This is the closing disc of a DN100 water valve, 5,000 a year. It turns 90° about a vertical axis inside a rubber liner of 100 mm bore and must squeeze that rubber by 0.5 to 1.2 mm on the diameter all round. Measured from the bore's centre, flat rubber lands 31 mm across surround the stem holes at 47.6 mm up and down, and need 0.9 mm of squeeze. From above comes a 17.92 mm round stem, milled to a 13.94 mm square whose corners keep the round, its end at 28 mm and its shoulder at 48.7 mm. From below comes a round 13.92 mm stem that ends at 25 mm above centre. The stems run in bearings whose middles lie about 66 mm from the centre. Shut, the disc holds 16 bar from either side, 12.6 kN in all; the square brings up to 75 N m. Water is at 0 to 90 °C.

The disc is a beam between two bearings as well as a seal. Half the load at each bearing gives about 280 N m across the middle, so the stems run inside a 24 mm spine. With the web's help the stress there is about 170 MPa, which ductile iron carries.

It is sand cast, parted in the disc's plane. The web tapers from 12 mm at the middle to about 5 mm at the rim, which keeps the open disc slim in the flow.

The rim is turned to a sphere of 50.5 mm radius: 1 mm of squeeze on the diameter, applied evenly as the disc swings in. Its edges are rounded to 1 mm so they don't cut the rubber. The hub ends are flat, 97 mm apart, for the 0.9 mm squeeze on each land.

A 14 mm bore runs right through; the upper end is broached square down to 27 mm. The square's corners are eased to 1.3 mm, leaving 2.6 mm of iron outside them. The square's floor lies 1 mm below the upper stem's end at 28 mm: with no gap, a stem slightly too long or a chip left by the broach would push the disc down and take squeeze from the upper land. At 27 mm the floor still stays clear of the lower stem's end at 25 mm.

CAD program (build123d, mm):

```python
"""Disc."""

from math import radians, tan
from build123d import *

SAND_DRAFT = 2
SQUARE = 14
SQUARE_R = 1.3
PIVOT_D = 14
SOCKET_Z = 27  # 1 mm below the upper stem's end
DISC_R = 50.5
DISC_EDGE = 1
HUB_Z = 48.5
HUB_R = 13.5
SPINE_R = 12
WEB = 6
CUT = Mode.SUBTRACT


def rounds(d, z0, z1, at=((0, 0),), taper=0, mode=Mode.ADD, plane=Plane.XY):
    """Round bosses or holes, d across at z0, that run to z1 and narrow by the taper."""
    h = abs(z1 - z0)
    base = Plane((0, 0, z0), x_dir=(1, 0, 0), z_dir=(0, 0, z1 - z0))
    one = Solid.make_cone(d / 2, d / 2 - h * tan(radians(taper)), h, base) if taper else Solid.make_cylinder(d / 2, h, base)
    add([plane * Pos(*p) * one for p in at], mode=mode)


def prism(sketch, z0, z1, taper=0, mode=Mode.ADD, plane=Plane.XY):
    """The sketch at z0, drawn to z1 and narrowing by the taper."""
    solid = Solid.extrude(Pos(0, 0, z0) * sketch.face(), (0, 0, z1 - z0))
    if taper:
        solid = solid.draft([f for f in solid.faces() if abs(f.normal_at().Z) < 0.5], Plane((0, 0, z0), z_dir=(0, 0, z1 - z0)), taper)
    add(plane * solid, mode=mode)


def level(shape, value, axis=Axis.Z):
    """The edges that lie in one plane across the axis."""
    return [e for e in shape.edges() if all(abs((e @ t).dot(axis.direction) - value) < 1e-3 for t in (0, 0.3, 0.5))]


def drive_square():
    """The square hole with eased corners that takes the upper stem."""
    with BuildSketch() as s:
        RectangleRounded(SQUARE, SQUARE, SQUARE_R)
    return s.sketch


def cast_slab(sketch, half, edge):
    """A sketch in the parting plane, drawn to both sides with draft and rounded edges."""
    with BuildPart() as p:
        prism(sketch, 0, half, SAND_DRAFT, plane=Plane.XZ)
        fillet(level(p, -half, Axis.Y), edge)
        mirror(about=Plane.XZ)
    return p.part


def disc_casting(stock=2):
    r, end = DISC_R + stock, HUB_Z + stock
    with BuildPart() as p:
        with BuildSketch():
            with BuildLine():
                web = TangentArc((0, WEB), (r + 4, 1.5), tangent=(1, 0))
                Line(web @ 1, (r + 4, 0))
                mirror(about=Plane.XZ)
                Line((0, WEB), (0, -WEB))
            make_face()
        revolve(axis=Axis.Y)
        with BuildSketch(Plane.XZ):
            with BuildLine():
                flare = TangentArc((SPINE_R, 32), (HUB_R + 1, end + 1), tangent=(0, 1))
                Line((SPINE_R, 0), flare @ 0)
                Polyline(flare @ 1, (0, end + 1), (0, 0))
                mirror(about=Plane.XZ)
            make_face()
        revolve(axis=Axis.Z)
        Box(4 * r, 4 * r, 2 * end + 1, mode=Mode.INTERSECT)
        fillet([e for e in p.edges() if abs(e.center().Z) < HUB_Z and 8 < abs(e.center().X) < 15 and WEB - 1 < abs(e.center().Y) < WEB], 8)
        with BuildSketch(mode=Mode.PRIVATE) as rim:
            Circle(r)
            Rectangle(2 * r, 2 * end, mode=Mode.INTERSECT)
        add(cast_slab(rim.sketch, 18, 1), mode=Mode.INTERSECT)
    return p.part


def disc_blank():
    """The turned disc and its edges. The rim is part of a sphere, so it squeezes the liner evenly as it swings in."""
    with BuildPart() as ball:
        with BuildSketch(Plane.XZ) as s:
            Circle(DISC_R)
            Rectangle(2 * DISC_R, 2 * HUB_Z, align=(Align.MIN, Align.CENTER), mode=Mode.INTERSECT)
            fillet([v for v in s.vertices() if v.X > 1 and abs(v.Y) > 1], 4)
        revolve(axis=Axis.Z)
    with BuildPart() as p:
        add(disc_casting())
        add(ball.part, mode=Mode.INTERSECT)
    return p.part, [e for e in p.edges() if min(abs((e @ t).Y) for t in (0, 0.5, 1)) > 1 and ball.part.shell().distance_to(e @ 0.5) < 1e-3]


blank, edges = disc_blank()
with BuildPart() as p:
    add(blank.fillet(DISC_EDGE, edges))
    rounds(PIVOT_D, -HUB_Z, HUB_Z, mode=CUT)
    prism(drive_square(), SOCKET_Z, HUB_Z, mode=CUT)

result = p.part
```
